A simulator's leg stands on this foot, which also ends a tube of the floor frame. Datum: the floor under the foot's centre, z up.

- The tube, 60 mm across, comes level along y from the -y side, its axis 42 mm up. Its end face lies at y = -34 and has two M8 clearance holes, 15 mm each side of its axis.
- The leg's fork has a 74 mm round flange with a 30 mm spigot, 5 mm long, and four M8 holes at 12 mm each side along y and 22 mm up and down the slope. Its face is centred at x = 18, z = 84 and leans 30 degrees toward +x.
- A rubber pad, 95 by 67 by 4 mm with 10 mm corners, lies under the foot; only the pad touches the floor.
- The leg pushes and pulls with up to 2.8 kN, 43 degrees from upright, mostly toward +x.
- Indoors; 60 a year.

Three faces must lie true to each other: pad, tube and tilted fork seat. At 60 a year a casting would need a pattern and still have all three machined, so I mill the foot from 6061 bar.

The block is 108 by 80 mm and ends 2 mm above the floor. The tube sits in a socket 6 mm deep, which takes the shear off its two M8 screws. The fork's spigot does the same in a 30 mm bore, with four M8 threads 16 mm deep round it.

The pad lies in a recess 2 mm deep, so the foot's edge holds it sideways. Above the pad the block is hollow up to z = 34, which saves about 0.33 kg. That leaves an 8 mm rim for the pad, 8 mm of metal behind the tube's socket and 4 mm under its threads. The back falls in a curve to a low heel, and the block is cut away in a cone beside the fork's seat.

The model, in CadQuery:

```python
"""Right foot."""

import math
import cadquery as cq

LEAD = 0.5  # lead-in chamfer of spigots and bores
PITCH = {8: 1.25}
CORE = {8: 6.8}
PILOT_D = 30
PILOT_DEPTH = 5.5
TUBE_D = 60
FLOOR_Z = 42
FOOT_L, FOOT_W, FOOT_SOLE, FOOT_HEEL_Z, FOOT_BACK_R = 108, 80, 2, 22, 105
FOOT_TILT, FOOT_SEAT_X, FOOT_SEAT_Z, FOOT_SEAT_HALF, FOOT_CONE_R, FOOT_CONE = 30, 18, 84, 39, 40.5, 27
FOOT_SOCKET = 6
FOOT_BOLT_X = 15
PAD_L, PAD_W, PAD_R, PAD_T, FOOT_RIM, FOOT_ROOF_Z = 96, 68, 10, 4, 8, 34  # the foot is hollow over its pad
YOKE_BOLTS = [(x, y) for x in (-12, 12) for y in (-22, 22)]
SIDES = (1, -1)

TILT = math.radians(FOOT_TILT)
FOOT_SEAT = cq.Plane(
    origin=(FOOT_SEAT_X, 0, FOOT_SEAT_Z),
    xDir=(0, 1, 0),
    normal=(math.sin(TILT), 0, math.cos(TILT)),
)  # the fork's face: its x along the foot's y, its y up the slope
FOOT_CONE_DEPTH = 60


def tapped(plane, points, d, depth):
    """Blind threaded holes down from a plane, with their core drillings."""
    return (
        cq.Workplane(plane)
        .pushPoints(points)
        .circle(d / 2)
        .extrude(-depth)
        .pushPoints(points)
        .circle(CORE[d] / 2)
        .extrude(-(depth + 2 * PITCH[d]))
    )


def flat_bore(plane, d, depth):
    """A bore with a square floor and a lead-in chamfer, down from a plane."""
    lead = cq.Solid.makeCone(d / 2 + LEAD, d / 2, LEAD, plane.origin, -plane.zDir)
    return cq.Workplane(plane).circle(d / 2).extrude(-depth).union(cq.Workplane(obj=lead))


def pad_recess(length, width, radius, height):
    return (
        cq.Workplane("XY")
        .box(length, width, height, centered=(True, True, False))
        .edges("|Z")
        .fillet(radius)
    )


def foot_side():
    """The foot seen along its tube: sole, toe, tilted seat and rounded back."""
    low, high = [
        (p.x, p.z)
        for p in (FOOT_SEAT.toWorldCoords((0, s * FOOT_SEAT_HALF, 0)) for s in (-1, 1))
    ]
    return (
        cq.Workplane("XZ")
        .moveTo(-FOOT_L / 2, FOOT_HEEL_Z)
        .radiusArc(high, FOOT_BACK_R)
        .lineTo(*low)
        .lineTo(FOOT_L / 2, FOOT_SOLE)
        .lineTo(-FOOT_L / 2, FOOT_SOLE)
        .close()
    )


def make_right_foot():
    flare = FOOT_CONE_R + FOOT_CONE_DEPTH * math.tan(math.radians(FOOT_CONE))
    shoulder = (
        cq.Workplane("XZ")
        .polyline([
            (FOOT_CONE_R, 0),
            (flare, -FOOT_CONE_DEPTH),
            (2 * flare, -FOOT_CONE_DEPTH),
            (2 * flare, 5),
            (FOOT_CONE_R, 5),
        ])
        .close()
        .revolve(180, (0, 0, 0), (0, 1, 0))
    )

    # the tube enters from -y
    side = cq.Plane.named("XZ", (0, -FOOT_W / 2, FLOOR_Z))
    socket_floor = cq.Plane.named("XZ", (0, -FOOT_W / 2 + FOOT_SOCKET, FLOOR_Z))

    return (
        foot_side()
        .extrude(FOOT_W / 2, both=True)
        .cut(cq.Workplane(obj=shoulder.val().moved(FOOT_SEAT.location)))
        .cut(pad_recess(PAD_L, PAD_W, PAD_R, PAD_T))
        .cut(pad_recess(PAD_L - 2 * FOOT_RIM, PAD_W - 2 * FOOT_RIM, PAD_R + 2, FOOT_ROOF_Z))
        .cut(flat_bore(side, TUBE_D, FOOT_SOCKET))
        .cut(tapped(socket_floor, [(s * FOOT_BOLT_X, 0) for s in SIDES], 8, 18))
        .cut(flat_bore(FOOT_SEAT, PILOT_D, PILOT_DEPTH))
        .cut(tapped(FOOT_SEAT, YOKE_BOLTS, 8, 16))  # the four M8 holes under the leg's fork
    )


result = make_right_foot()
```
